A photo in a locket has to be held and kept from fingers, yet stay in view, and the wearer should be able to swap it with a pin. Below the locket's edge a metal hoop leaves an oval opening of 28.4 x 22.9 mm; its underside is 0.75 mm down, and beneath it the locket is 29.4 x 23.9 mm inside. The hoop is fixed but for 8.6 mm of one long side, a free tongue that springs in by 0.3 mm as the locket shuts. The lining's crests lie 2.9 mm below the edge at the centre and rise toward the sides with the domed floor. A print of 0.25 mm goes on top of them. Nothing may be glued, and we make 10,000 a year.

With no glue and no tools, the cover has to spring in under the hoop. Clear PET, 0.3 mm thick, bends that far and returns; glass would not. It is drawn hot over a domed plug and trimmed.

The oval is 28.1 x 23.6 mm. Lengthwise it passes the opening with 0.15 mm at each end. Across, it is 0.66 mm wider than the opening, so it is bowed to go in, and its long sides then reach 0.33 mm under the hoop. To the wall there is 0.15 mm of play.

The dish is 1.4 mm deep, to follow the floor. With its edge 0.83 mm down, just under the hoop, the underside lies 0.83 + 1.4 + 0.3 = 2.53 mm down at the centre. That leaves 0.37 mm over the lining for the print.

A notch of 1.2 mm radius at one end gives the pin a place to lift.

The model, in FreeCAD:

```python
"""Window. A shallow dish with a level edge. z = 0 is the top of that edge, 0.83 mm below the locket's edge."""

import math

import FreeCAD as App
import Part
from FreeCAD import Vector

LENGTH, WIDTH, SHEET = 30, 24.5, 0.3
DEPTH = 3.6
RIM_SHEET = 0.4
RIM_GAP = 0.08  # between the hoop and the locket's wall
RIM_INSET = SHEET + RIM_GAP
LINING_PLAY = 0.15  # the foil and the window's ends clear the rim by this much, and the window's sides the wall
WINDOW_SHEET, WINDOW_SAG = 0.3, 1.4
NOTCH_R = 1.2  # at its lower end, where a pin lifts it out


def oval(inset=0):
    """Half axes of a shell's outline, inset from its outside."""
    return WIDTH / 2 - inset, LENGTH / 2 - inset


def foil_oval():
    return oval(RIM_INSET + RIM_SHEET + LINING_PLAY)


def window_oval():
    return oval(SHEET + LINING_PLAY)[0], foil_oval()[1]


across, along = window_oval()
dish_r = (across**2 + WINDOW_SAG**2) / (2 * WINDOW_SAG)

half_angle = math.asin(across / dish_r) / 2
middle = Vector(
    dish_r * math.sin(half_angle),
    0,
    dish_r - WINDOW_SAG - dish_r * math.cos(half_angle),
)
top = Part.Arc(Vector(0, 0, -WINDOW_SAG), middle, Vector(across, 0, 0)).toShape()
edge = Part.makeLine(Vector(across, 0, 0), Vector(across, 0, -WINDOW_SHEET))
bottom = top.translated(Vector(0, 0, -WINDOW_SHEET))
axis = Part.makeLine(Vector(0, 0, -WINDOW_SAG - WINDOW_SHEET), Vector(0, 0, -WINDOW_SAG))
profile = Part.Face(Part.Wire([top, edge, bottom, axis]))
dish = profile.revolve(Vector(0, 0, 0), Vector(0, 0, 1), 360)

stretch = App.Matrix()
stretch.scale(1, along / across, 1)
notch = Part.makeCylinder(NOTCH_R, 2 * DEPTH, Vector(0, -along, -DEPTH))
window = dish.transformGeometry(stretch).cut(notch)

result = window
Part.show(result)
```
